What is wanted is the top closure of a drone's fin and rudder, glued to the fin.

Datum: rudder hinge axis at the fin's top face.
- Fin and rudder share a symmetric section 14 thick there, from 92 ahead to 48 behind. The fin itself ends about 4 ahead. It is open at the top, with a land 1.8 wide along its sides for the glue.
- Two 4 mm carbon rods stand 9 out of it, at 0 and 50 ahead. They rest in the body below, and the cap must keep them in.
- From 20 to -10 °C the fin shrinks about 0.4 mm along the rods.
- The rudder turns just below the face, 0.6 away, and stays free.
- The top meets branches and car boots first.
- Yearly need: 50. Low mass matters, as it sits high and far aft.

Branches come from ahead, so the leading edge rakes back by 58 over a height of 45, while the trailing edge stays straight. The thickness falls to 26% at the top. The last 4.5 is solid, because that is where it strikes.

Below that the cap is a thin shell of foamed PLA, light for its place at the end of the tail.

Two blind sockets of 4.3 bore hold the rods in. They are 9.35 deep before a closing cone, and the chamfered rods find about 0.95 of free travel, against 0.4 of shrinkage. The rods therefore cannot lift the cap off its glue.

A flat 0.9 rib closes the underside, with a vent between the sockets. The glue has only the fin's land: the rib covers its full 1.8, where the bare 0.6 wall would cover about a third. The rib is also the face on the print bed, so the rake only ever steps inward.

The model, in CadQuery:

```python
"""Fin cap. x points ahead, y up along the fin and z across it. The hinge axis meets the fin's top face at x = 50, y = 171, z = 0."""

from math import copysign, cos, pi, sqrt
import cadquery as cq

SKIN = 0.6
RIB = 0.9
PLATE = 1.2
PLAY = 0.3  # on diameter, round carbon that slides in
ROOF = 1.2  # rise over run of every roof that prints without support
EDGE = 1.0  # thickness of trailing edges
FIN_SPAN = 171
FIN_END = (142, 140, 0.10)
FIN_CAP = [(FIN_SPAN, 0, 0, 1, 0), (184, -9, 0, 0.95, 0), (197, -22, 0, 0.8, 0), (208, -38, 0, 0.55, 0), (216, -58, 0, 0.26, 0)]
ROD_D = 4
ROD_END = 0.4  # chamfer on the carbon, which is sanded to length in a dry fit
END_PLAY = 1.5  # beyond the outer ends of the carbon in wings and tailplane, as the prints shrink in the cold and it does not
FIN_END_PLAY = END_PLAY / 2  # the same over the fin's shorter rods
FIN_ROD_L = 200
FIN_ROD_DEPTH = 20
FIN_HINGE_X = 50
TAIL_SPAR_AHEAD = 50


def between(rows, x):
    """The row at x, on smooth curves through the rows that never overshoot them."""
    k = max(i for i in range(len(rows) - 1) if rows[i][0] <= x or i == 0)
    rate = lambda i, c: (rows[i + 1][c] - rows[i][c]) / (rows[i + 1][0] - rows[i][0])

    def slope(i, c):
        before, after = rate(max(i - 1, 0), c), rate(min(i, len(rows) - 2), c)
        return 2 * before * after / (before + after) if before * after > 0 else 0

    step = rows[k + 1][0] - rows[k][0]
    t = (x - rows[k][0]) / step
    return [(1 - t) ** 2 * ((1 + 2 * t) * rows[k][c] + t * step * slope(k, c)) + t * t * ((3 - 2 * t) * rows[k + 1][c] + (t - 1) * step * slope(k + 1, c)) for c in range(len(rows[0]))]


FOIL_STEPS = 16
CHORDWISE = [(1 - cos(0.93 * pi * k / FOIL_STEPS)) / (1 - cos(0.93 * pi)) for k in range(-FOIL_STEPS, FOIL_STEPS + 1)]


def aerofoil(nose, chord, thickness):
    """Points of a symmetric NACA four-digit section: from the trailing edge over the top and back along the underside."""
    points = []
    for k, s in enumerate(CHORDWISE):
        half = 5 * thickness * chord * (0.2969 * sqrt(s) - 0.126 * s - 0.3516 * s**2 + 0.2843 * s**3 - 0.1036 * s**4) + EDGE / 2 * s
        points.append(cq.Vector(*nose) + cq.Vector(-s * chord, 0, copysign(half, FOIL_STEPS - k)))
    return points


def inside(points, inset):
    """The section within a wall. It ends short of the trailing edge."""
    moved = []
    for k in range(1, len(points) - 1):
        along = (points[k + 1] - points[k - 1]).normalized()
        room = 0.35 * abs(points[k].z - points[-1 - k].z)
        moved.append(points[k] + cq.Vector(along.z * inset, 0, -copysign(min(abs(along.x) * inset, room), along.x)))
    return moved


def curve(points):
    return cq.Edge.makeSpline(points, parameters=list(range(len(points))))


def outline(points):
    return cq.Wire.assembleEdges([curve(points), cq.Edge.makeLine(points[-1], points[0])])


def pointed(points, skip=3):
    """The same with a gabled nose, so that the room closes gently under the raked edge when printed rib down."""
    nose = len(points) // 2
    top, bottom = points[: nose - skip + 1], points[nose + skip :]
    corners = [top[-1], *[points[nose] + cq.Vector(-2.5, 0, way * 0.4) for way in (1, -1)], bottom[0]]
    gable = [cq.Edge.makeLine(a, b) for a, b in zip(corners, corners[1:])]
    return cq.Wire.assembleEdges([curve(top), *gable, curve(bottom), cq.Edge.makeLine(bottom[-1], top[0])])


def reshaped(points, y, nose, tail, factor, lift):
    """A section of a tip: the nose and the tail moved, the height scaled about the camber line."""
    moved = []
    for k, (p, s) in enumerate(zip(points, CHORDWISE)):
        base = (p.z + points[-1 - k].z) / 2 + copysign(EDGE / 2 * s, FOIL_STEPS - k)
        moved.append(cq.Vector(p.x + nose * (1 - s) + tail * s, y, base + (p.z - base) * factor + lift))
    return moved


def roofed(d, x, start, end):
    """A round with a cone on its end: a blind bore, or the sleeve round one, that prints without support."""
    length = end - start
    peak = length + d / 2 * ROOF
    return (
        cq.Workplane("XY", origin=(x, start, 0))
        .polyline([(0, 0), (d / 2, 0), (d / 2, length), (0.2, peak), (0, peak)])
        .close()
        .revolve(360, (0, 0, 0), (0, 1, 0))
    )


rows = FIN_CAP
solid_end = 4.5
rod_end = FIN_ROD_L - FIN_ROD_DEPTH + FIN_END_PLAY

x = FIN_HINGE_X
y0, y1 = rows[0][0], rows[-1][0]
sockets = [(ROD_D + PLAY, u, y0 - 1, rod_end - ROD_END) for u in (x, x + TAIL_SPAR_AHEAD)]

nose_x, chord, thickness = FIN_END
foil = aerofoil((nose_x, FIN_SPAN, 0), chord, thickness)
sections = [reshaped(foil, *between(rows, y0 + (y1 - y0) * k / 10)) for k in range(11)]

# A hollow tip on a flat rib, with a blind socket for each rod that it traps
room = cq.Workplane(obj=cq.Solid.makeLoft([pointed(inside(points, SKIN + 0.05)[1:-1]) for points in sections]))
room = room.intersect(
    cq.Workplane("XY", origin=(-50, y0 + RIB, 0)).box(250, y1 - solid_end - y0 - RIB, 100, centered=(False, False, True))
)
for d, u, mouth, end in sockets:
    room = room.cut(roofed(d + 2 * PLATE, u, mouth, end))

tip = cq.Workplane(obj=cq.Solid.makeLoft([outline(points) for points in sections])).cut(room)
for socket in sockets:
    tip = tip.cut(roofed(*socket))

vent = cq.Workplane("XZ", origin=(x + TAIL_SPAR_AHEAD / 2, y0, 0)).circle(3.5).extrude(2 * RIB, both=True)

result = tip.cut(vent)
```
